- First reduction in a micro gearmotor: it takes the motor's 34,000 rpm down by 47:9 and drives the next gear.
- Turns freely on a fixed 1.2 mm steel pin. Datum: this pin's axis, with z = 0 at the floor that carries the gear.
- Driven by a brass pinion 5.6 mm away: 9 teeth, module 0.2, 20 degrees, shifted out by 0.5 module, z -0.1 to 1.9.
- Drives a wheel 6.0 mm away, which must turn once for 3.8 turns of this gear: 38 teeth, module 0.25, 22.5 degrees, shifted in by 0.5 module, z 1.25 to 2.25.
- Another gear turns above it, from z 2.7.
- Round the pin's pad the case floor lies at z -0.1, with a ring groove 0.2 mm deep between radii of 1.8 and 3.2 mm.
- At stall it passes on about 4.2 N mm.
- Light grease, damp room air. 12,000 a year.

The ratios call for a 47-tooth wheel with a 10-tooth pinion on top. Both are moulded as one piece in PA6, in a spark-eroded cavity.

The wheel's face is 0.8 mm, so it ends 0.35 mm below the gear it drives. The whole piece is 2.5 mm long and has 0.2 mm of end play. Its 1.24 mm bore runs on the 1.2 mm pin.

Nylon grows by about 0.7% in damp air, 0.03 mm on this radius. So the wheel's teeth are shifted in by 0.75 module against the brass pinion's 0.5 out, which leaves 0.05 mm. At stall the small pinion carries 4.2 / 1.25 = 3.4 N, and its teeth bend at about 45 MPa. That is close to what damp nylon bears.

Three gates make it shrink round. The wheel is too thin to sink their stubs whole, so these stand in a ring recess 0.2 mm deep and in the floor's groove below it.

The part in CadQuery (millimetres):

```python
"""First gear. Here z = 0 is its underside, which in the middle of its end play stands 0.1 above the brief's floor."""

from math import acos, cos, pi, radians, sin, tan
import cadquery as cq

DRAFT = 0.5
COLLAR_Z = 25.1
PIN_D = 1.2
PIN_ROOF = 25.2
PIN_BORE = PIN_D + 0.04
LEAD_IN, ROOT_R = 0.3, 0.3  # chamfer of seats, radius of moulded inside corners
MESHES = [(0.2, 9, 47), (0.25, 10, 38), (0.35, 7, 28), (0.4, 7, 23)]
TOOTH_FORMS = [(20, (0.5, 1.35, 0.8), (-0.75, 0.8, 1.2)),
               (22.5, (0.35, 1.3, 0.75), (-0.5, 0.8, 1.15)),
               (25, (0.4, 1.2, 0.55), (-0.74, 0.4, 1.25)),
               (22.5, (0.25, 1.15, 0.4), (-0.25, 0.75, 0.8))]
BACKLASH = 0.04
THRUST_PLAY = 0.1  # at each of the three thrust faces on a pin
GEAR_Z, GEAR_FACE = [15.9, 17.05, 18.5], [0.8, 1, 2]  # undersides and face widths of the three compound gears
OUTPUT_Z, OUTPUT_TOP = 20.85, COLLAR_Z - THRUST_PLAY
GEAR_L = [above - THRUST_PLAY - z for z, above in zip(GEAR_Z, (GEAR_Z[2], OUTPUT_Z, PIN_ROOF))]
WEB_R, WEB_DEEP = (1.8, 3.2), [0.2, 0.4, 0.5, 1.2]  # each gear's underside is recessed between hub and rim, which sinks its gates


def polar(r, angle):
    return r * cos(angle), r * sin(angle)


def gear_sketch(module, teeth, pressure_angle, shift, outside, inside):
    """Involute teeth with fully rounded roots, the first one centred on +x. Inside the base circle a flank runs on radially."""
    alpha, step = radians(pressure_angle), 2 * pi / teeth
    pitch_r = module * teeth / 2
    base_r, tip_r, foot_r = pitch_r * cos(alpha), pitch_r + module * outside, pitch_r - module * inside
    start_r = max(base_r, foot_r)
    thickness = module * (pi / 2 + 2 * shift * tan(alpha)) - BACKLASH / 2

    def on_flank(r, k, hand):
        roll = acos(min(base_r / r, 1))
        return polar(r, k * step + hand * (thickness / (2 * pitch_r) + tan(alpha) - alpha - tan(roll) + roll))

    radii = [start_r + (tip_r - start_r) * (i / 4) ** 2 for i in range(5)]
    gear = cq.Workplane("XY").moveTo(*on_flank(foot_r, 0, -1))
    for k in range(teeth):
        if foot_r < base_r:
            gear = gear.lineTo(*on_flank(base_r, k, -1))
        gear = (
            gear.spline([on_flank(r, k, -1) for r in radii[1:]], includeCurrent=True)
            .lineTo(*on_flank(tip_r, k, 1))
            .spline([on_flank(r, k, 1) for r in radii[-2::-1]], includeCurrent=True)
        )
        if foot_r < base_r:
            gear = gear.lineTo(*on_flank(foot_r, k, 1))
        gear = gear.tangentArcPoint(on_flank(foot_r, k + 1, -1), relative=False)
    return gear.close()


def pinion_sketch(k):
    return gear_sketch(MESHES[k][0], MESHES[k][1], TOOTH_FORMS[k][0], *TOOTH_FORMS[k][1])


def wheel_sketch(k):
    return gear_sketch(MESHES[k][0], MESHES[k][2], TOOTH_FORMS[k][0], *TOOTH_FORMS[k][2])


def web_recess(k):
    """The ring between hub and rim in the underside of the wheel of mesh k."""
    deep = WEB_DEEP[k]
    slope = deep * tan(radians(6 * DRAFT))
    return (
        cq.Workplane("XZ")
        .polyline([(WEB_R[0], 0), (WEB_R[1], 0), (WEB_R[1] - slope, deep), (WEB_R[0] + slope, deep)])
        .close()
        .revolve(360, (0, 0), (0, 1))
        .faces(">Z")
        .edges()
        .fillet(ROOT_R / 2)
    )


k = 0

wheel = wheel_sketch(k).extrude(GEAR_FACE[k])
pinion = pinion_sketch(k + 1).extrude(min(GEAR_L[k], OUTPUT_TOP - GEAR_Z[k]))

result = (
    wheel.union(pinion)
    .cut(web_recess(k))
    .faces("<Z")
    .workplane(origin=(0, 0, 0))
    .cskHole(PIN_BORE, PIN_BORE + LEAD_IN, 50)
)
```
